Two small slides are stacked at right angles, and this part joins them. The lower slide moves it; it carries the upper one. We build 450 a year.

Datum: middle of the lower slide's moving rail, x along that rail, z = 0 at the joint's underside. The rail is 60 mm long and 11.2 wide, stands 0.5 mm above z = 0, and has M3 threads at x = ±7.5 and ±22.5. One of its long edges is ground and should set the direction. The lower slide's fixed body is 30 mm wide and ends 0.5 mm below z = 0.

The upper slide's body is 60 mm long across x and 30 mm wide, centred at x = 9. It has M2.5 threads in its underside at x = −1 and 19, y = ±26.5, and holes for 2 mm dowels at x = −1, y = ±15. Its underside may be at most 7 mm above z = 0.

The load is under 20 N, weight included. Keep it light.

The two slides must stay square to each other, and each must be screwed on without the other in the way. The rail is fixed first, from above. The upper body is then fixed from below, where its screws at y = ±26.5 stand clear of the 30 mm wide lower body.

The plate is aluminium 6061-T6, milled, 6 mm thick. Its outline is a cross: a 60 × 30 mm arm over the rail and a 30 × 60 mm arm under the upper body, with 3.5 mm radii in the inside corners for the cutter. Metal outside both slides would only add mass.

A slot 0.5 mm deep and 11.4 mm wide takes the rail. The 0.2 mm of room lets the ground edge be pushed against one shoulder. Two dowels pressed into the top set the upper slide's direction.

M3 and M2.5 heads both sink into counterbores with 2 mm of metal under them, so neither slide's mating face is disturbed.

CAD program (CadQuery, mm):

```python
"""Cross plate."""

from math import radians, tan
import cadquery as cq

JACKPOST = 2.18
CLEAR = {1.6: 1.8, 2: 2.4, 2.5: 2.9, 3: 3.4, 6: 6.6}
BORE = {1.6: 3.4, 2.5: 5, 3: 6}
PITCH = {1.6: 0.35, 2: 0.4, JACKPOST: 0.454, 2.5: 0.45, 3: 0.5}
GRIP = 2
DOWEL = 2
DOWEL_L = 6
LENGTH = 60
WIDTH = 30
CENTRE_W = 11.2
ADJUST = 0.2  # room beside the rail, which is pushed toward -y against the slot's shoulder
KEY_H = 0.5  # a centre rail stands so far into the slot of what it carries
RAIL_HOLES = (-22.5, -7.5, 7.5, 22.5)
STAGE_HOLES = [(x, y) for x in (-26.5, 26.5) for y in (-10, 10)]
STAGE_DOWELS = [(-15, 10), (15, 10)]
RADIAL_R, CROSS_R, CROSS_T, CORNER_R = 80.5, 89.5, 6, 3.5
ON_FLOOR = (True, True, False)


def blind(d, depth, point=140):
    """A blind hole below z = 0 with its drill point; under a thread or a reamed seat the core runs two pitches on."""
    pitch = PITCH[d]
    core, floor = (d - pitch) / 2, -depth - 2 * pitch
    return (
        cq.Workplane("XZ")
        .polyline([
            (0, 0),
            (d / 2, 0),
            (d / 2, -depth),
            (core, -depth),
            (core, floor),
            (0, floor - core / tan(radians(point / 2))),
        ])
        .close()
        .revolve(360, (0, 0, 0), (0, 1, 0))
        .val()
    )


def cross_blank():
    x = CROSS_R - RADIAL_R
    reach = WIDTH / 2 + 1
    inner_corners = cq.selectors.BoxSelector((x - reach, -reach, -1), (x + reach, reach, CROSS_T + 1))
    return (
        cq.Workplane("XY")
        .box(LENGTH, WIDTH, CROSS_T, centered=ON_FLOOR)
        .union(cq.Workplane("XY", origin=(x, 0, 0)).box(WIDTH, LENGTH, CROSS_T, centered=ON_FLOOR))
        .edges("|Z")
        .edges(inner_corners)
        .fillet(CORNER_R)
    )


seat = blind(DOWEL, DOWEL_L / 2)
slot = cq.Workplane("XY", origin=(0, ADJUST / 2, 0)).box(LENGTH, CENTRE_W + ADJUST, KEY_H, centered=ON_FLOOR)
top = cq.Workplane("XY", origin=(0, 0, CROSS_T))
stage_top = cq.Workplane(cq.Plane((CROSS_R - RADIAL_R, 0, CROSS_T), (0, 1, 0), (0, 0, 1)))
stage_bottom = cq.Workplane(cq.Plane((CROSS_R - RADIAL_R, 0, 0), (0, -1, 0), (0, 0, -1)))

plate = (
    cross_blank()
    .cut(slot)
    .copyWorkplane(top)
    .pushPoints([(x, 0) for x in RAIL_HOLES])
    .cboreHole(CLEAR[3], BORE[3], CROSS_T - KEY_H - GRIP)
    .copyWorkplane(stage_top)
    .pushPoints(STAGE_DOWELS)
    .eachpoint(lambda loc: seat.moved(loc), useLocalCoordinates=True, combine="cut")
    .copyWorkplane(stage_bottom)
    .pushPoints(STAGE_HOLES)
    .cboreHole(CLEAR[2.5], BORE[2.5], CROSS_T - GRIP)
)

result = plate
```
